At two corners of an engraver's frame, a plate must tie the end of a side rail to the cross rail beside it, and anchor a drive belt.

Datum: the side rail's centre on the flush end face, x toward the cross rail, y up. Both rails are 20 mm high. M5 threads await at (0, 0) and (25, 0). A 3 mm steel bracket lies under the rails, from y = -10 to -13; hide its edge at the corner.

The belt is 6 mm wide with a back 0.63 mm thick and teeth 0.75 mm high. It leaves the rail above the screw at (0, 0), teeth down, and must turn up along the plate's outer face so that its tail can be pulled by hand. A steel clamp piece under that screw presses on it up to y = 10, with a serrated face that crushes the teeth. The clamp's key is 8.6 mm wide, starts at y = -5.1 and reaches 1.2 mm into the plate. It rounds over the belt on a 2.1 mm radius centred at y = 6.8. Belt pull is 26 N. Yearly need: 10,000.

This is a flat tie with one detail that matters, the belt's turn. I blank it from 3 mm 5052-H32 and mill only that detail, then anodise it red.

Belt and screw share one window, 9 x 10.6 mm. It leaves 0.2 mm round the key's sides and lower end, so the clamp can't twist when the screw is tightened. The window's upper edge is milled to a nose of 1.5 mm radius, because a sharp edge would cut the belt. From there a groove 9 mm wide and 0.6 mm deep runs out through the top edge. After the turn the belt's teeth face the clamp and stand 0.78 mm proud of the plate, so the screw must first crush them. The belt's back is 0.63 mm thick, so the clamp then nips it by 0.03 mm before it seats on the plate.

A 5.5 mm hole at x = 25 takes the cross rail's screw. The plate is 60 mm long and 20 mm high. Between x = -5 and 17 its lower edge drops 3 mm to hide the bracket's edge at the corner.

CAD program (CadQuery, mm):

```python
"""End plate."""

import cadquery as cq

RAIL = 20
PLATE = 3
END_PLATE_L, END_SCREW, END_STEP = 60, 25, (20, 3)  # the step in the lower edge covers the corner bracket
BELT_WINDOW, BELT_NOSE, BELT_GROOVE, GROOVE_L = (9, 10.6), 1.5, 0.6, 14
CLEAR = {2: 2.4, 2.5: 2.9, 3: 3.4, 5: 5.5}

END_PLATE = [(-RAIL / 2, -8), (-5, -RAIL / 2 - END_STEP[1]), (END_STEP[0] - END_STEP[1], -RAIL / 2 - END_STEP[1]), (END_STEP[0], -RAIL / 2), (END_PLATE_L - 15, -RAIL / 2),
             (END_PLATE_L - 10, -4), (END_PLATE_L - 10, 4), (END_PLATE_L - 15, RAIL / 2), (-RAIL / 2, RAIL / 2)]
GROOVE_FLOOR = PLATE - BELT_GROOVE
NOSE_Z = GROOVE_FLOOR - BELT_NOSE


def belt_clamp():
    """The window that belt and clamp screw share, the nose, and the groove, which runs toward +y."""
    edge, wide = BELT_WINDOW[1] / 2, BELT_WINDOW[0]
    window = cq.Workplane("XY").rect(*BELT_WINDOW).extrude(PLATE).edges("|Z").fillet(0.45)
    groove = (
        cq.Workplane("YZ")
        .moveTo(0, NOSE_Z - 0.1)
        .lineTo(edge, NOSE_Z - 0.1)
        .lineTo(edge, NOSE_Z)
        .tangentArcPoint((BELT_NOSE, BELT_NOSE))
        .lineTo(GROOVE_L, GROOVE_FLOOR)
        .lineTo(GROOVE_L, PLATE)
        .lineTo(0, PLATE)
        .close()
        .extrude(wide / 2, both=True)
    )
    return window.union(groove)


plate = (
    cq.Workplane("XY")
    .polyline(END_PLATE)
    .close()
    .extrude(PLATE)
    .edges("|Z")
    .fillet(1.5)
    .faces(">Z")
    .workplane(origin=(0, 0, PLATE))
    .pushPoints([(END_SCREW, 0)])
    .hole(CLEAR[5])
    .cut(belt_clamp())
)

result = plate
```
